We need a corner piece that joins a rover's horizontal deck to its vertical side plate, both 2 mm aluminium. Six of them share the deck's load: 80 N, with jolts up to 2.7 g, so 36 N each when it is spread evenly.

Take the outer corner, where the deck's underside meets the plane of the plate's inner face, as datum. Both sheets have M5 clearance holes 13 and 31.5 mm from it. The M5 locknuts sit inside the corner, 8 mm across flats and 5 mm high, and must clear each other. A suspension pin swings past the side plate from 40 mm below the deck, so stay above that.

Conditions are dry and dusty. Quantity: 9,000 a year. Press tools for blanks up to 90 mm are available.

At 9,000 a year, with a flat blank of about 75 mm, a press tool is worth having. The bracket is stamped from 2 mm 5052, bent once to 90° and anodised.

With 36 N acting 13 mm from the corner, the moment is about 470 N mm. The weakest section is across a screw hole, where 17 mm of width less 5.5 mm remains: 470 / 7.7 = 61 MPa. The alloy yields near 190 MPa, so even half the whole load on one bracket, at 183 MPa, stays just under it.

Both legs are alike, so it can't be fitted the wrong way round. Each is 39.5 mm long with a full round end, which keeps it above the swinging pin. The inside bend radius is 2 mm. The nuts nearest the corner reach 7 mm from it, and the other leg's nut starts at 8.4 mm, so they clear.

The model, in CadQuery:

```python
"""Bracket, drawn upside down. The legs run along +x and +z from the outer corner; on the rover +z points down the side plate."""

import cadquery as cq

SHEET = 2
BEND_R = 2
M5_HOLE = 5.5
BRACKET_W, BRACKET_LEG, BRACKET_HOLES = 17, 39.5, (13, 31.5)  # from the outer corner


def bracket_leg(plane):
    """One leg, from the outer corner along the plane's x."""
    return (
        cq.Workplane(plane)
        .moveTo(0, -BRACKET_W / 2)
        .lineTo(BRACKET_LEG - BRACKET_W / 2, -BRACKET_W / 2)
        .threePointArc((BRACKET_LEG, 0), (BRACKET_LEG - BRACKET_W / 2, BRACKET_W / 2))
        .lineTo(0, BRACKET_W / 2)
        .close()
        .pushPoints([(hole, 0) for hole in BRACKET_HOLES])
        .circle(M5_HOLE / 2)
        .extrude(SHEET)
    )


bracket = bracket_leg(cq.Plane.XY()).union(
    bracket_leg(cq.Plane(origin=(0, 0, 0), xDir=(0, 0, 1), normal=(1, 0, 0)))
)
bracket = bracket.edges("|Y").edges(">X").fillet(BEND_R)
bracket = bracket.edges("|Y").edges("<X").fillet(BEND_R + SHEET)

result = bracket
```
